A wardrobe drawer for 10 kg of clothes, coming out 375 mm on ball slides, needs its left side; there are two such drawers in each wardrobe, so 300 a year. From the drawer front's face and lower edge, the 18 mm front has an upright groove 9.2 mm wide and 7 mm deep in its rear, in line with this part's outer face; a 6 mm floor lies with its underside 18 mm up, and a 15 mm back board ends 520 mm behind the face, the board reaching to 9 mm and the floor to 9.5 mm from this part's outer face. The slide's runner is fixed to the outer face by 4 x 12 screws through 2 mm of steel, 57, 249 and 441 mm back and 105.5 mm up, and the space in the wardrobe reaches from 3 mm below the datum to 207 mm above it.

Half the load, 50 N, hangs on three short screws, so the side is 15 mm plywood, which holds them well and stays flat. It is 188 mm high, from 8 to 196 mm, and clear of the boards above and below.

All joints are 6 mm deep from the inner face, less than half the board, so 9 mm always remains. At the front that remainder is a tongue, 6 mm long in the 7 mm groove, which leaves room for glue. At the rear it backs a rebate 15 mm long for the back board, whose ends the side covers.

The floor's groove is 6.5 mm high, for sheets on the thick side, and runs out at the rear so that the floor can slide in last. Screw pilots are 2.8 mm in diameter and 11 mm deep, which leaves 4 mm and keeps the inside smooth for clothes.

The model, in FreeCAD:

```python
"""Large drawer left side. x = 0 is its outer face."""

import FreeCAD as App
import Part
from FreeCAD import Vector

PLY = 18
BACK_GROOVE = 6.5
TONGUE = 9
TONGUE_LONG = 6
PLINTH = 60
LOW_DECK = 295
GAP = 3
RAIL = 25
DRAWER_H = LOW_DECK - RAIL - PLINTH - 2 * GAP
SLIDE = 500
SLIDE_Y = PLY + 2
BOX_PLY, BOX_INSET, BOX_FLOOR, BOX_END = 15, 8, 18, SLIDE_Y + SLIDE
PLATE = 2  # steel of the slide's runner, under the screw heads
PILOT = {2: 1.4, 3: 2.1, 4: 2.8}
FIX_D, FIX_LENGTH = 4, 12
FIX_HOLES = [(x, 0) for x in (37, 229, 421)]

slide_height = (DRAWER_H + RAIL - PLY) / 2  # of the runner's screws, above the drawer front's lower edge

# Panel with a tongue at the front and a rebate for the back board at the rear
outline = [
    (0, PLY - TONGUE_LONG),
    (TONGUE, PLY - TONGUE_LONG),
    (TONGUE, PLY),
    (BOX_PLY, PLY),
    (BOX_PLY, BOX_END - BOX_PLY),
    (TONGUE, BOX_END - BOX_PLY),
    (TONGUE, BOX_END),
    (0, BOX_END),
]
wire = Part.makePolygon([Vector(x, y, BOX_INSET) for x, y in outline + outline[:1]])
panel = Part.Face(wire).extrude(Vector(0, 0, DRAWER_H - 2 * BOX_INSET))

floor_groove = Part.makeBox(
    BOX_PLY - TONGUE, BOX_END, BACK_GROOVE, Vector(TONGUE, 0, BOX_FLOOR)
)

pilots = [
    Part.makeCylinder(
        PILOT[FIX_D] / 2,
        FIX_LENGTH - PLATE + 1,
        Vector(0, SLIDE_Y + y, slide_height + z),
        Vector(1, 0, 0),
    )
    for y, z in FIX_HOLES
]

result = panel.cut([floor_groove] + pilots).removeSplitter()
Part.show(result)
```
